- Covers the menu panel outside a weatherproof lamp and presses its two seals.
- Datum: middle of the key row, on the lamp's flat rear face; y towards the display.
- Keypad: a rubber rim 74 × 20 mm round the origin, 0.4 mm proud, to be pressed flush. Four 8 mm keys at x = ±9 and ±27 mm stand 4.3 mm above the face and must stay easy to press.
- Display window: 40 × 28 mm, centred at y = 34 and level with the face, on a gasket that pushes it out. Its middle 28 × 16 mm must stay visible.
- The seals push with about 400 N together.
- Blind M3 threads at x = ±26, y = -14, 14 and 48.
- Free room: x ±48, y from -30 to 54.
- Rain, sun and knocks; 4,000 a year.

Both seals depend on this plate staying flat. Taken as a beam between the two columns of screws, 52 mm apart, it sees 400 × 52 / 8 = 2.6 N·m. Across the narrowest 46 mm of metal, 3 mm sheet then carries about 38 MPa, well inside what 5052-H32 aluminium bears. The same thickness leaves the keys 1.3 mm proud, still more than the 0.75 mm that they travel.

Strong enough is not flat enough, though. Under the full 400 N the same beam in 2.28 mm sheet would bow 5 × 400 × 52³ / (384 × 70 000 × 45) = 0.23 mm in the middle, over half of the 0.4 mm by which it must squeeze the rubber rim. In 3 mm sheet the 45 mm⁴ becomes 103 and the bow 0.10 mm. The seals push less as it gives way, so the rim ends at most 0.10 mm short of flush there and keeps at least 0.3 mm of its squeeze.

The six screws are to be M3 × 8, which is asked of the lamp's designer: 6 mm ones would have only 3 mm of thread in the cast cover, and 8 mm ones have 5 mm.

The plate is 84 × 72 mm, so it covers the whole rubber rim and the window. The display opening is 28 × 16 mm, which holds the window by 6 mm all round. The key holes are 9.5 mm, with 0.75 mm of room for a key that tilts under a thumb.

It is laser cut, tumbled to take off the sharp edges that hands would meet, and powder coated against the weather.

The model, in FreeCAD:

```python
"""Panel frame.

Origin: the plate's middle, on the lamp's face, at y = 17 from the key row; z points away from the lamp.
The places below count from the lamp's axis, which puts the key row at y = 30.
"""

import FreeCAD as App
import Part
from FreeCAD import Vector

CLEAR = {3: 3.4, 4: 4.5, 5: 5.5, 8: 8.4}  # clearance holes
KEY_Y = 30
KEY_PITCH = 18
KEY_D = 8
KEYS = [((k - 1.5) * KEY_PITCH, KEY_Y) for k in range(4)]
SCREEN_AT = (0, 64)
SCREEN_OPENING = (28, 16)
FRAME_AT, FRAME_SIZE, FRAME_T = (0, 47), (84, 72), 3  # stiff enough to keep the seals squeezed
FRAME_SCREWS = [(side * 26, y) for y in (16, 44, 78) for side in (1, -1)]


def plate(size, t, corner):
    """A flat oblong piece."""
    box = Part.makeBox(size[0], size[1], t, Vector(-size[0] / 2, -size[1] / 2, 0))
    uprights = [e for e in box.Edges if e.BoundBox.ZLength > t / 2]
    return box.makeFillet(corner, uprights)


own = lambda places: [(x, y - FRAME_AT[1]) for x, y in places]
opening = plate(SCREEN_OPENING, FRAME_T, 2).translated(Vector(*own([SCREEN_AT])[0], 0))
holes = [
    Part.makeCylinder(d / 2, FRAME_T + 2, Vector(x, y, -1))
    for places, d in ((KEYS, KEY_D + 1.5), (FRAME_SCREWS, CLEAR[3]))
    for x, y in own(places)
]
frame = plate(FRAME_SIZE, FRAME_T, 6).cut(holes).cut(opening)

result = frame
Part.show(result)
```
